An exchangeable optical encoder for a motor needs a body that holds spindle, light source and circuit board in line. Heights are from its mounting face, positive away from the motor.

- Motor side: a 40 H7 bore centres it; M4 threads at 43.5 mm radius, at 40°, 140°, 225° and 315°.
- Two spindle bearings, 19 mm outside and 6 mm wide, at 1 to 7 and 11 to 17, bonded in.
- Code disc, 48 mm across, at 21.5 to 23; its 24 mm hub starts at 19.
- LED: 5.4 mm flange seated at 13.5, at 20.5 mm radius and 0°, leads downward.
- Board: 68 mm across, 1.6 mm thick, underside at 25. It is shifted slightly for alignment, then locked by M3 studs at 29.5 mm radius, at 35°, 145° and 270°.
- A cover with a 74 mm bore slips over the top 4 mm.
- All within 50 mm radius. About 90 °C; 30,000 a year.

The disc reads true only if the spindle runs square and central to the motor, so the 39.98 mm spigot, the mounting face and the bearing bore are turned in one chucking of an A380 die casting.

The bore is 19.02 mm, which leaves a thin film for the bond. It ends at 17 mm in a shoulder with a 16 mm opening for the spindle. Both bearings enter from the motor side.

Round it stands a cup with a 3 mm floor. Three posts rise to the board's underside, tapped M3 and 8 mm deep. The board's recess is 68.3 mm, so it leaves the board 0.15 mm each way, a little more than the board's stud holes allow. A tower at 20.5 mm radius holds the LED in a 5.5 mm hole, 3.5 mm deep, and is slotted outward for the leads. Four ears, 4 mm thick, take the screws outside the cup, where a key reaches them with the cover on.

CAD program (FreeCAD, mm):

```python
"""Encoder base. z points away from the motor, and the mounting face is at z = 7 (HOLDER_T): each z here is 7 more than the height from that face."""

import math
import FreeCAD as App
import Part
from FreeCAD import Vector

STOCK = 0.6  # on the machined faces of die castings
SMALL_BEARING = (8, 19, 6, 11.5)
HOLDER_T = 7
ENCODER_PILOT_D, ENCODER_PILOT_H, ENCODER_D = 40, 3.5, 74
EAR_R, EAR_T, EAR_ANGLES = 43.5, 4, (40, 140, 225, 315)
SPINDLE_BEARINGS = (8, 18)
BEARINGS_END = SPINDLE_BEARINGS[1] + SMALL_BEARING[2]
TRACK_R = 20.5
BOARD_D = 68
BOARD_T = 1.6
BOARD_AT = 32
BOARD_TOP = BOARD_AT + BOARD_T
POST_R, POST_ANGLES, POST_THREAD, POST_DRILL = 29.5, (35, 145, 270), 8, 10.5
LED_FLANGE_D = 5.4
LED_SEAT = 20.5
LED_SEAT_H = 3.5
LED_SLOT = 4.4
TAP_DRILL, CLEAR = {3: 2.5, 4: 3.3, 5: 4.2}, {3: 3.4, 4: 4.5, 5: 5.5}
DRILL_POINT = 140

ORIGIN, Z_AXIS = Vector(0, 0, 0), Vector(0, 0, 1)


def polar(r, angle):
    return r * math.cos(math.radians(angle)), r * math.sin(math.radians(angle))


def outline(corners):
    """A face in the XZ plane through corners (u, v) or (u, v, radius)."""
    points = [Vector(c[0], 0, c[1]) for c in corners]
    ends, arcs = [], []
    for i, corner in enumerate(corners):
        p = points[i]
        if len(corner) == 2:
            ends.append((p, p))
            arcs.append(None)
            continue
        radius = corner[2]
        back = (points[i - 1] - p).normalize()
        ahead = (points[(i + 1) % len(points)] - p).normalize()
        half = back.getAngle(ahead) / 2
        length = radius / math.tan(half)
        start, end = p + back * length, p + ahead * length
        middle = p + (back + ahead).normalize() * (radius / math.sin(half) - radius)
        ends.append((start, end))
        arcs.append(Part.Arc(start, middle, end).toShape())
    edges = []
    for i, arc in enumerate(arcs):
        if arc:
            edges.append(arc)
        edges.append(Part.LineSegment(ends[i][1], ends[(i + 1) % len(ends)][0]).toShape())
    return Part.Face(Part.Wire(edges))


def revolved(corners):
    """A round body from its half section (r, z)."""
    return outline(corners).revolve(ORIGIN, Z_AXIS, 360)


def slot_wire(start, end, r, z):
    """A slot along x, with its end centres at start and end."""
    a, b = Vector(start, -r, z), Vector(end, -r, z)
    c, d = Vector(end, r, z), Vector(start, r, z)
    return Part.Wire([
        Part.LineSegment(a, b).toShape(),
        Part.Arc(b, Vector(end + r, 0, z), c).toShape(),
        Part.LineSegment(c, d).toShape(),
        Part.Arc(d, Vector(start - r, 0, z), a).toShape(),
    ])


def ear_wire(start, end, r, z):
    """An ear along x, square at start and round about end."""
    a, b = Vector(start, -r, z), Vector(end, -r, z)
    c, d = Vector(end, r, z), Vector(start, r, z)
    return Part.Wire([
        Part.LineSegment(a, b).toShape(),
        Part.Arc(b, Vector(end + r, 0, z), c).toShape(),
        Part.LineSegment(c, d).toShape(),
        Part.LineSegment(d, a).toShape(),
    ])


def tapered_slot(start, end, r, z, height, taper):
    inset = height * math.tan(math.radians(taper))
    return Part.makeLoft([slot_wire(start, end, r, z), slot_wire(start, end, r - inset, z + height)], True, True)


def tapered_ear(start, end, r, z, height, taper):
    inset = height * math.tan(math.radians(taper))
    return Part.makeLoft([ear_wire(start, end, r, z), ear_wire(start + inset, end, r - inset, z + height)], True, True)


def tapped_hole(d, thread, drilled, sink=0.3):
    """A hole down from z = 0, sunk at its mouth: d to the thread's depth, then the drill's size to its shoulder and point."""
    drill = TAP_DRILL[d]
    point = drill / 2 / math.tan(math.radians(DRILL_POINT / 2))
    return revolved([(0, 0), (d / 2 + sink, 0), (d / 2, -sink), (d / 2, -thread), (drill / 2, -thread),
                     (drill / 2, -drilled), (0, -drilled - point)])


EARS = [polar(EAR_R, a) for a in EAR_ANGLES]
POSTS = [polar(POST_R, a) for a in POST_ANGLES]
BASE_FLOOR, BASE_BOSS_TOP, BOARD_SEAT_D = HOLDER_T + 3, BEARINGS_END + 1.3, BOARD_D + 0.3
ENCODER_SPIGOT_D = ENCODER_PILOT_D - 0.02


def encoder_casting():
    """The encoder's base as it leaves the die, which parts at its mounting face."""
    face, top, r, seat, pilot = HOLDER_T - STOCK, BOARD_TOP + STOCK, ENCODER_D / 2, SMALL_BEARING[1] / 2, ENCODER_PILOT_D / 2
    nose = HOLDER_T - ENCODER_PILOT_H
    body = revolved([(seat - 0.25, HOLDER_T), (pilot - 3.3, HOLDER_T, 0.8), (pilot - 3, nose), (pilot + 0.4, nose), (pilot + 0.6, face), (r, face), (r - 0.6, top), (r - 3.7, top),
                     (r - 4.5, BASE_FLOOR, 1.5), (seat + 3.6, BASE_FLOOR, 1.5), (seat + 3, BASE_BOSS_TOP, 0.8), (seat - 2.1, BASE_BOSS_TOP), (seat - 2, BEARINGS_END - STOCK),
                     (seat - 0.9, BEARINGS_END - STOCK)])
    ear = tapered_ear(EAR_R - 9.5, EAR_R, 5, face, EAR_T + STOCK, 2)
    ears = [ear.rotated(ORIGIN, Z_AXIS, angle) for angle in EAR_ANGLES]
    post = tapered_slot(POST_R, POST_R + 2, 7.8 / 2, BASE_FLOOR - 1, BOARD_AT + STOCK - BASE_FLOOR + 1, 1.5)
    posts = [post.rotated(ORIGIN, Z_AXIS, angle) for angle in POST_ANGLES]
    # tower for the LED, slotted for its leads
    tower_h = LED_SEAT + LED_SEAT_H - BASE_FLOOR + 1
    tower = Part.makeCone(5, 5 - tower_h * math.tan(math.radians(2)), tower_h, Vector(TRACK_R, 0, BASE_FLOOR - 1))
    slot = tapered_slot(TRACK_R, TRACK_R + 6, (LED_SLOT - 0.6) / 2, BASE_FLOOR + 1.5, LED_SEAT + LED_SEAT_H - BASE_FLOOR, -2)
    return body.multiFuse([*ears, *posts, tower]).removeSplitter().cut(slot)


BASE_OUTSIDE = [(ENCODER_SPIGOT_D / 2 - 0.5, HOLDER_T - ENCODER_PILOT_H), (ENCODER_SPIGOT_D / 2, HOLDER_T - ENCODER_PILOT_H + 0.5), (ENCODER_SPIGOT_D / 2, HOLDER_T), (EAR_R + 8, HOLDER_T)]
SMALL_SEAT_D = SMALL_BEARING[1] + 0.02  # the outer rings are bonded in
BASE_INSIDE = [(SMALL_SEAT_D / 2 + 0.4, HOLDER_T), (SMALL_SEAT_D / 2, HOLDER_T + 0.4), (SMALL_SEAT_D / 2, BEARINGS_END), (8, BEARINGS_END), (8, BASE_BOSS_TOP + 1)]
LED_HOLE_D = LED_FLANGE_D + 0.1

base = encoder_casting()
base = base.cut(Part.makeCylinder(ENCODER_D / 2 + 1, STOCK + 1, Vector(0, 0, BOARD_TOP)))
base = base.cut(revolved([*BASE_OUTSIDE, (BASE_OUTSIDE[-1][0], BASE_OUTSIDE[0][1])]))
base = base.cut(revolved([(0, HOLDER_T), *BASE_INSIDE, (0, BASE_INSIDE[-1][1])]))
base = base.cut(Part.makeCylinder(BOARD_SEAT_D / 2, BOARD_T + 1, Vector(0, 0, BOARD_AT)))
for x, y in EARS:
    base = base.cut(Part.makeCylinder(CLEAR[4] / 2, EAR_T + 1, Vector(x, y, HOLDER_T)))
base = base.cut(Part.makeCylinder(LED_HOLE_D / 2, LED_SEAT_H + 1, Vector(TRACK_R, 0, LED_SEAT)))
post_hole = tapped_hole(3, POST_THREAD, POST_DRILL)
for x, y in POSTS:
    base = base.cut(post_hole.translated(Vector(x, y, BOARD_AT)))

result = base.removeSplitter()
Part.show(result)
```
